A servo motor's speed sensor needs a cover that closes its ring-shaped housing and carries the encoder's adapter, under 1 kg, on its back. Measured from the joint face, the housing in front has a 117 mm bore 6.5 mm deep with an O-ring in its mouth, and four M5 x 80 screws on a 102 mm circle, the first at 22.5°, pass through the cover into the motor with their threads ending 48.5 mm in front of that face; at the rear the adapter brings an 86 mm spigot 6 mm long, with an O-ring, and a 116 mm flange that lies over those screw heads and takes its own four M5 x 16 screws, 10 mm of them in the cover, on a 98 mm circle from 45°. Sensor leads loop up to 20 mm behind the joint face, coolant sprays the outside, and 3,000 covers are needed a year.

Two sealed registers and two sets of screws have to share one shallow cup. It is die-cast in A380 with walls of about 5 mm and turned at both ends.

The front spigot is 116.96 mm and 6 mm long, with a 2.5 mm lead-in for the O-ring. The rear bore is 86 mm and goes right through the rear wall, so the adapter's spigot can't touch bottom; its O-ring gland lies in the mouth.

The long screws' heads must vanish under the adapter's flange. They sit in 10 mm counterbores 6.5 mm deep: a 5 mm head on a 1 mm sealing washer ends 0.5 mm below the face. That puts the counterbore's floor at 30.5 mm and, with 80 mm screws, makes the cover 37 mm long. The leads keep ample room.

The adapter's threads are 11.5 mm deep for 10 mm of screw. All eight screws stand in bosses tied to the side wall, because the rear wall is only 5 mm thick.

The part in build123d (millimetres):

```python
"""Feedback cover."""

from math import cos, hypot, radians, sin, tan
from build123d import *

STOCK = 0.6
DRAFT = 1.5
PLAY = 0.04  # taken off the diameter of every spigot
LEAD = 0.5  # lead-in chamfer
SEAL_LEAD, SEAL_LEAD_ANGLE = 2.5, 20  # lead-in of what enters an O-ring or a lip
SEAL_LEAD_H = round(SEAL_LEAD * tan(radians(SEAL_LEAD_ANGLE)), 1)
CLEAR = {2.5: 2.9, 3: 3.4, 5: 5.5, 8: 9}  # clearance holes
PITCH = {2.5: 0.45, 3: 0.5, 4: 0.7, 5: 0.8, 6: 1, 8: 1.25, 12: 1.75}
GLAND = 1.15
GLAND_W = 2.1
REGISTER_D = 117
COVER_SPIGOT_H = 6
LONG_SCREW_PCD = 102
LONG_SCREW_TURN = 22.5
COVER_L = 37
COVER_RIM_D = 124
COVER_D = 121
COVER_END_D = 118
COVER_BORE, COVER_SINK_D, COVER_SINK_H = 86, 10, 6.5
ADAPTER_PCD = 98
ADAPTER_TAP = 11.5


def polar(radius, angle):
    return radius * cos(radians(angle)), radius * sin(radians(angle))


def ring_of(pcd, count, first=0):
    return [polar(pcd / 2, first + 360 * k / count) for k in range(count)]


def mirrored(half):
    """A whole outline from its half above the x axis."""
    return [(p[0], -p[1], *p[2:]) for p in half] + half[::-1]


def outline(points, plane=Plane.XZ):
    """A sketch through the points; a third number rounds that corner."""
    area = sum(a[0] * b[1] - b[0] * a[1] for a, b in zip(points, points[1:] + points[:1]))
    with BuildSketch(plane) as sketch:
        Polygon(*[p[:2] for p in (points if area > 0 else points[::-1])], align=None)
        for radius in sorted({p[2] for p in points if len(p) > 2}):
            corners = [p for p in points if p[2:] == (radius,)]
            fillet([v for v in sketch.vertices() if any(hypot(v.X - p[0], v.Y - p[1]) < 1e-4 for p in corners)], radius)
    return sketch.sketch


def outside(contour, end):
    """What the lathe takes off outside a contour, as far as z = end."""
    return outline(contour + [(contour[-1][0], end), (contour[0][0], end)])


def inside(contour):
    """What the lathe takes out of a bore."""
    return outline(contour + [(0, contour[-1][1]), (0, contour[0][1])])


def wall_boss(at, radius, wall, foot, tip):
    """A drafted boss on the x axis that is tied to a wall further out."""
    with BuildPart() as part:
        extrude(outline(mirrored([(wall, radius), (at - radius, radius, radius - 0.5)]), Plane.XY.offset(foot)), amount=tip - foot, taper=DRAFT)
    return part.part


def core_pin(diameter, depth):
    """The tapered hole that a die's pin leaves, going down from z = 0."""
    with BuildPart() as part:
        Cone(diameter / 2 - depth * tan(radians(DRAFT)), diameter / 2, depth, align=(Align.CENTER, Align.CENTER, Align.MAX))
    return part.part


def tap_drill_depth(size, depth):
    return depth + 2 * PITCH[size]


def tapped(size, depth):
    """A blind tapped hole that goes down from z = 0."""
    core, bottom = (size - PITCH[size]) / 2, tap_drill_depth(size, depth)
    with BuildPart() as part:
        revolve(outline([(0, 0), (size / 2, 0), (size / 2, -depth), (core, -depth), (core, -bottom), (0, -bottom - core * tan(radians(20)))]), Axis.Z)
    return part.part


def register(diameter, face, way, depth, gland=GLAND, gland_w=GLAND_W):
    """A bore for a spigot, with an O-ring gland in its mouth; way is the direction into the piece."""
    r = diameter / 2
    return [(r + gland + 0.3, face), (r + gland, face + way * 0.3), (r + gland, face + way * gland_w), (r + 0.3, face + way * gland_w),
            (r, face + way * (gland_w + 0.3)), (r, face + way * depth)]


def spigot(diameter, face, height, inner, outer, sealed=False):
    """A spigot that stands on a face, from its tip outward; one that enters an O-ring has the long lead-in."""
    r, tip = (diameter - PLAY) / 2, face + height
    across, along = (SEAL_LEAD_H, SEAL_LEAD) if sealed else (LEAD, LEAD)
    return [(inner, tip), (r - across, tip), (r, tip - along * height / abs(height)), (r, face), (outer, face)]


LONG_SCREWS = ring_of(LONG_SCREW_PCD, 4, LONG_SCREW_TURN)
COVER_SPIGOT = spigot(REGISTER_D, 0, -COVER_SPIGOT_H, 54, 63, sealed=True)
COVER_END_BORE = [(61, COVER_L)] + register(COVER_BORE, COVER_L, -1, 7)
ADAPTER_SCREWS = ring_of(ADAPTER_PCD, 4, 45)


def feedback_cover_casting():
    with BuildPart() as part:
        revolve(outline([(COVER_RIM_D / 2, -STOCK), (COVER_RIM_D / 2 - 0.15, 4.5, 1), (COVER_D / 2, 6, 1), (COVER_END_D / 2, COVER_L + STOCK),
                         (42.3, COVER_L + STOCK), (42.6, 32), (54.5, 32, 2), (55.7, -COVER_SPIGOT_H - STOCK), (58.9, -COVER_SPIGOT_H - STOCK), (59.1, -STOCK)]), Axis.Z)
        # screw bosses
        with PolarLocations(0, 4, 45):
            add(wall_boss(ADAPTER_PCD / 2, 5.5, 57, 33, 20))
        with PolarLocations(0, 4, LONG_SCREW_TURN):
            add(wall_boss(LONG_SCREW_PCD / 2, 7, 57, 33, 26))
        with Locations(*[(x, y, COVER_L + STOCK) for x, y in LONG_SCREWS]):
            add(core_pin(COVER_SINK_D - 0.5, COVER_SINK_H), mode=Mode.SUBTRACT)
        with Locations(*[(x, y, COVER_L + STOCK) for x, y in ADAPTER_SCREWS]):
            add(core_pin(3.8, ADAPTER_TAP + 1.5), mode=Mode.SUBTRACT)
    return part.part


with BuildPart() as part:
    add(feedback_cover_casting())
    revolve(outside(COVER_SPIGOT, -10), Axis.Z, mode=Mode.SUBTRACT)
    revolve(inside([(61, COVER_L + 2)] + COVER_END_BORE), Axis.Z, mode=Mode.SUBTRACT)
    with Locations(*[(x, y, COVER_L) for x, y in LONG_SCREWS]):
        CounterBoreHole(CLEAR[5] / 2, COVER_SINK_D / 2, COVER_SINK_H)
    with Locations(*[(x, y, COVER_L) for x, y in ADAPTER_SCREWS]):
        add(tapped(5, ADAPTER_TAP), mode=Mode.SUBTRACT)

result = part.part
```
